Stones leave a flail mower's head forward, so a curtain of chains closes its front. The part asked for carries the chains and comes off for repair.

Datum: front edge of the hood's lip, top surface, mid-width. Sizes in mm.
- The lip is level and 816 wide, with at least 16 of depth to rest on.
- Side plates with packing washers measure 832.7 over all. They have one M10 hole each, 17 ahead of the datum and 36 below it, and reach 34 ahead.
- Chains are of 5 wire with links 20 wide, each hung on its own M8 bolt with a locknut behind. Gaps between links that face forward: at most 10.
- The curtain covers at least 780.
- Stones strike chains and carrier; wet grass packs behind them.
- 300 a year.

One folded sheet can be shelf, chain rail and side cheeks at once. It is laser cut from 3.42 mm S235, thick enough to be hit and cheap to replace.

The top lies on the hood's lip over 16 mm and leaves no slot for stones. Cheeks folded down on each side stand 832.7 mm apart and take one 11 mm hole each. The clamped M10 bolts keep the flap from turning.

The front edge folds down 66 mm ahead of the datum. That is 32 mm beyond the side plates, so the locknuts and bolt ends behind the rail have room. The rail holds 28 holes of 8.4 mm at 29 mm pitch. Links 20 mm wide then leave 9 mm between them, and the curtain spans 803 mm.

The cheeks' lower edges are cut away to a slope, and the cheeks stop short of the front fold, so the two bends don't meet in a corner.

The model, in CadQuery:

```python
"""Chain flap. x runs forward and y up from the head's pivot, which lies 506 behind the brief's datum and 46 above it. z runs across the head; the top lies on the hood's lip, with the chain rail and two cheeks folded down."""

import cadquery as cq

T4 = 3.42
T6 = 6.35
BEND_R = 3.5
CLEAR = {3: 3.4, 4: 4.5, 6: 6.6, 8: 9, 10: 11, 12: 13.5, 16: 17}
HEAD_Y = 408
HEAD_OUT = HEAD_Y + T6
HOOD = ((86, -153), (86, 18), (150, 18), (206, 74), (373, 74), (477, -46), (506, -46))
PACKED_Y = HEAD_OUT + 2  # the flap stands on washers, which take up the weldment's scatter in width
FLAP_BOLT = (523, -82)
FLAP_U, FLAP_LIP, FLAP_Y = (490, 572), -78, PACKED_Y
CHAINS = 28
CHAIN_STEP = 29
CHAIN_V = -65


def block(x, y, width):
    """A block between two x and two y, centred across the head."""
    return cq.Workplane("XY", origin=(x[0], y[0], 0)).box(
        x[1] - x[0], y[1] - y[0], width, centered=(False, False, True)
    )


(rear, front), v, fold = FLAP_U, HOOD[-1][1], BEND_R + T4
wide, side = FLAP_Y + T4 - fold, FLAP_Y + T4

# top and cheeks
top_x = (rear, front - fold - 4)
flap = (
    block(top_x, (-116, v + T4), 2 * side)
    .edges("|X and >Y")
    .fillet(fold)
    .cut(block(top_x, (-116, v), 2 * FLAP_Y).edges("|X and >Y").fillet(BEND_R))
)

# lower edge of the cheeks
trim = (
    cq.Workplane("XY")
    .polyline([(rear, v - 10), (504, -100), (518, -114), (front, -88), (front, -120), (rear, -120)])
    .close()
    .extrude(side, both=True)
    .edges(cq.selectors.NearestToPointSelector((518, -114, 0)))
    .fillet(8)
)
flap = flap.cut(trim)

# chain rail
rail_width = 2 * (wide - 2)
rail = (
    block((front - 20, front), (FLAP_LIP, v + T4), rail_width)
    .edges("|Z and >X and >Y")
    .fillet(fold)
    .cut(
        block((front - 20, front - T4), (FLAP_LIP, v), rail_width)
        .edges("|Z and >X and >Y")
        .fillet(BEND_R)
    )
)
flap = flap.union(rail)

# bolt holes in the cheeks
bolts = cq.Workplane("XY").center(*FLAP_BOLT).circle(CLEAR[10] / 2).extrude(side, both=True)
flap = flap.cut(bolts)

# chain holes in the rail
chains = (
    cq.Workplane("ZY", origin=(front, CHAIN_V, 0))
    .rarray(CHAIN_STEP, 1, CHAINS, 1)
    .circle(8.4 / 2)
    .extrude(T4)
)
flap = flap.cut(chains)

result = flap
```
